- This piece stiffens the root of a fixed front skid post under a small robot.
- The post is 9 mm wide (across the robot) and 6 mm deep, and passes right through. Its centre is the datum.
- Above lies another pad, bonded face to face: 35 mm wide, from 10.25 mm ahead of the datum to 16.25 mm behind it. The post also has a tenon in the deck, whose mid-plane is 5 mm above this piece's.
- Room: the deck's rim is 13.5 mm ahead on the centre line, on a 70 mm radius; a circuit board starts 19 mm behind.
- Worst load: 4.9 N sideways or fore and aft at the floor, 37 mm below this piece.
- Indoors, dry. Five a year.

The post acts as a lever. Taken about the deck's mid-plane, 4.9 N at 43 mm is balanced by a force 5 mm away, so this pad sees up to 42 N. A sideways knock bears on the post's narrower side, 6 × 2.5 mm, at 2.8 MPa, which suits 2.5 mm acrylic, laser-cut and cemented.

The mortise is 9.3 × 6.3 mm and takes the post's whole section, with 0.3 mm of play for cement. The pad measures 32 × 28 mm, with its middle 3 mm behind the post. It reaches 11 mm forward, where its corners stay inside the rim, and 17 mm back, 2 mm short of the board.

It overlaps the pad above by 32 × 26.5 mm. Less the mortise, that is about 790 mm² of cement, so 42 N shears it at only 0.05 MPa. The sides stop 1.5 mm short of the upper pad's.

CAD program (FreeCAD, mm):

```python
"""Lower pad."""

import FreeCAD as App
import Part
from FreeCAD import Vector

SHEET = 2.5
TAB_PLAY = 0.3
PAD_W = 32
PAD_L = 28
PAD_Y = -53.5
POST_W = 9
POST_T = 6
POST_Y = -56.5
width = PAD_W
length = PAD_L
middle = PAD_Y - POST_Y
thickness = SHEET

pad = Part.makeBox(width, length, thickness,
                   Vector(-width / 2, middle - length / 2, 0))

slot_w = POST_W + TAB_PLAY
slot_t = POST_T + TAB_PLAY
slot = Part.makeBox(slot_w, slot_t, thickness + 2,
                    Vector(-slot_w / 2, -slot_t / 2, -1))

result = pad.cut(slot)
Part.show(result)
```
